A baby walker's base is a ring of two halves. We need the sliding cap that closes the gap at one arm's tip; 120,000 a year.

Measure from the arm's root, outer edge and open rim. The arm is a channel 75 mm wide at the rim and 70 mm at the crown, 45 to 47 mm high, with crown corners of 20 and 17 mm radius and a shallow groove along the crown. Its end face is 6 degrees askew, 127 mm from the root at the outer edge and 119 mm at the inner.

The cap slides 56 mm. A sprung tooth on the crown, 6.5 mm wide and 1.4 mm high, 24.7 mm in, spans 73.3 to 78.7 mm, with its square face toward the tip. Under both rim edges sit 1.4 mm barbs, square at 91 mm.

Two pegs on the facing cap, with 9 mm heads, enter about 5 mm deep. They stand 12 and 63 mm in and 22 mm up, and arrive 6 degrees askew. A hand moves the cap.

The cap is a sleeve that follows the arm's section with 0.3 mm of play, moulded in polypropylene with a 2.2 mm wall.

The tooth and barbs fix its length. Pulled out 56 mm, the mouth must stand just past the tooth's square face at 78.7 mm, so the mouth is at 23 mm when the cap is in. The tooth then blocks the way back until it is pressed.

Two tabs at the mouth wrap under the rim and keep the sleeve on the channel. They are 12 mm long, so their front edges reach the barbs at 91 mm in the same position and the cap cannot come off.

While the cap is in, the tooth rests in a pocket 1.2 mm deep inside the crown, which leaves 1 mm of wall.

The end face has two 11 mm holes. A peg that arrives 6 degrees askew drifts about 0.5 mm over 5 mm, and the 1 mm round its head takes that up. Slides in the mould free the tabs and the end face.

CAD program (CadQuery, mm):

```python
"""Socket cap."""

from math import cos, radians, sin, tan
import cadquery as cq

DRAFT = 0.6
RUNNER_R, RUNNER_ARC, CORNER_R, SPLAY, TIP = 1000, 14, 125, 6, 264
BASE_W = 75
CHANNEL = [(0.5, -10), (-2.4, 45, 20), (-31, 45, 10), (-39, 40, 5), (-46, 47, 8), (2.4 - BASE_W, 47, 17), (-0.5 - BASE_W, -10)]
CAP_FROM, CAP_TRAVEL, CAP_WALL, CAP_PLAY, TAB_L = 23, 56, 2.2, 0.3, 12
PEGS = (-12, -63)
PEG_Z = 22
PEG_HOLE = 11
CATCH_AT = (-24.7, 96, 45)
CATCH = (10, 23)
CATCH_TOOTH = (6.5, 1.4)


def block(x0, x1, y0, y1, z0, z1):
    return cq.Workplane("XY", origin=(x0, y0, z0)).box(x1 - x0, y1 - y0, z1 - z0, centered=False)


def polar(r, angle, about=(0, 0)):
    return about[0] + r * cos(radians(angle)), about[1] + r * sin(radians(angle))


CORNER = polar(RUNNER_R - CORNER_R, RUNNER_ARC - 90, (0, RUNNER_R))
ARM = cq.Location((*CORNER, 0), (0, 0, 1), -SPLAY) * cq.Location((CORNER_R, 0, 0))


def in_arm(body):
    """A body in the arm's coordinates."""
    return cq.Workplane(obj=body.val().moved(ARM.inverse))


def past_tip(y):
    """All beyond a drafted end face at y. Like TIP, y counts from the middle of the base half's long curved side, the runner, not from the arm's root."""
    return in_arm(block(150, 450, 0, 100, -20, 80).rotate((0, 0, 0), (1, 0, 0), DRAFT).translate((0, y, 0)))


CATCH_FACE = CAP_FROM + CAP_TRAVEL - CAP_PLAY - CATCH_AT[1]


def beyond_cap():
    """All beyond the cap's end face, which is drafted both ways from the pegs."""
    back = 40 * tan(radians(DRAFT))
    arm_x, arm_y, _ = ARM.toTuple()[0]
    x = arm_x + (TIP - arm_y) * tan(radians(SPLAY))
    return in_arm(
        cq.Workplane("YZ", origin=(x - 100, TIP + CAP_WALL + 0.3, PEG_Z))  # the crest of the end face
        .polyline([(0, 0), (-back, 40), (30, 40), (30, -40), (-back, -40)])
        .close()
        .extrude(120)
    )


def cap_body(offset):
    """The channel's section, its rim moved out by offset, along the arm."""
    wire = cq.Wire.makePolygon([cq.Vector(p[0], CAP_FROM, p[1]) for p in CHANNEL], close=True)
    for x, z, *r in CHANNEL:
        if r:
            corner = cq.Vector(x, CAP_FROM, z)
            vertex = min(wire.Vertices(), key=lambda v: (v.Center() - corner).Length)
            wire = wire.fillet2D(r[0], [vertex])
    rim = wire.offset2D(offset, "intersection")[0]
    return cq.Workplane(obj=cq.Solid.extrudeLinear(rim, [], cq.Vector(0, 125, 0)))


def cap_sleeve():
    """In the arm's coordinates. It slides out to meet the other half's cap."""
    cap = (
        cap_body(CAP_PLAY + CAP_WALL)
        .cut(block(-100, 20, 0, 160, -30, -0.2))
        .cut(beyond_cap())
        .cut(cap_body(CAP_PLAY).cut(past_tip(TIP)))
    )
    for x in (-4.5, -2.5 - BASE_W):
        cap = cap.union(block(x, x + 7, CAP_FROM, CAP_FROM + TAB_L, -2.6, -0.2))
    w, h = CATCH_TOOTH
    rest = block(-w / 2 - 0.6, w / 2 + 0.6, -CATCH[1], CATCH_FACE + 1, -1, h + 0.1).translate(CATCH_AT)
    return cap.cut(rest)  # the catch rests here while the cap is in


peg_holes = (
    cq.Workplane("XZ", origin=(0, 150, 0))
    .pushPoints([(x * cos(radians(SPLAY)), PEG_Z) for x in PEGS])
    .circle(PEG_HOLE / 2)
    .extrude(50)
)

result = cap_sleeve().cut(peg_holes)
```
